- Carries the servo that turns a robot car's ranging head, on top of two posts.
- Datum: midpoint between the posts; x rearward, z = 0 on the posts' top.
- Posts: M3 threads at y ±5.4 mm, 4.7 mm across flats.
- Servo: body 12 × 22.6 mm, long side across the car, centred at x 23.3 mm and standing through the plate. Its ears, 32.4 mm across and 2.5 mm thick, lie against the underside, with holes at y ±14 mm.
- The turning arm passes 10.6 mm above the datum, and the points of its screws 7.7 mm.
- Space: x −10 to 45 mm, 50 mm wide.
- Load: 20 N down, up to 13 mm behind the servo's shaft, when a lead is plugged into the head; the shaft is at x 23.3 mm. The servo stalls at 0.18 N m.
- Indoor use, 6,000 a year.

A flat plate does this job, and 1.6 mm FR4 can be routed and drilled alongside the car's circuit boards.

The load overhangs the posts by up to 36.3 mm. Across the post holes 24.5 mm of width remains: 20 N × 36.3 mm ÷ (24.5 × 1.6² / 6) = 69 MPa, well within the laminate's strength.

The window is 12.5 × 23 mm, 0.4 to 0.5 mm larger than the servo's body, with 0.6 mm corners for the router. The plate is 36 mm wide, which covers the ears and leaves 6.5 mm beside the window for their screws.

Those screws cut their own thread in 1.7 mm holes, so no nuts are needed. With only 1.6 mm to bite in, the holes will wear if the servo is refitted often. The posts' screws pass 3.2 mm holes. The front corners are rounded to 11.5 mm.

The part in build123d (millimetres):

```python
"""Servo plate. x = 0 is 76.7 mm behind the midpoint between the posts; z = 0 is the posts' top."""

from build123d import *

LEFT, RIGHT = -1, 1
SIDES = (LEFT, RIGHT)
BOARD = 1.6
M3_HOLE = 3.2
TAPPER_PILOT = 1.7
ROUTER_R = 0.6
MAST_AT = [(-76.7, s * 5.4) for s in SIDES]
PLATE_X = (-81, -44)
PLATE_WIDE = 36
PLATE_NOSE_R = 11.5
SERVO_X = -53.4
SERVO_WINDOW = (12.5, 23)
EAR_PITCH = 28

with BuildPart() as plate:
    with BuildSketch() as outline:
        with Locations((sum(PLATE_X) / 2, 0)):
            Rectangle(PLATE_X[1] - PLATE_X[0], PLATE_WIDE)
        fillet(outline.vertices().group_by(Axis.X)[0], PLATE_NOSE_R)
        fillet(outline.vertices().group_by(Axis.X)[-1], 1)
        with Locations((SERVO_X, 0)):
            RectangleRounded(*SERVO_WINDOW, ROUTER_R, mode=Mode.SUBTRACT)
    extrude(amount=BOARD)
    with Locations(*MAST_AT):
        Hole(M3_HOLE / 2)
    with Locations(*[(SERVO_X, s * EAR_PITCH / 2) for s in SIDES]):
        Hole(TAPPER_PILOT / 2)

result = plate.part
```
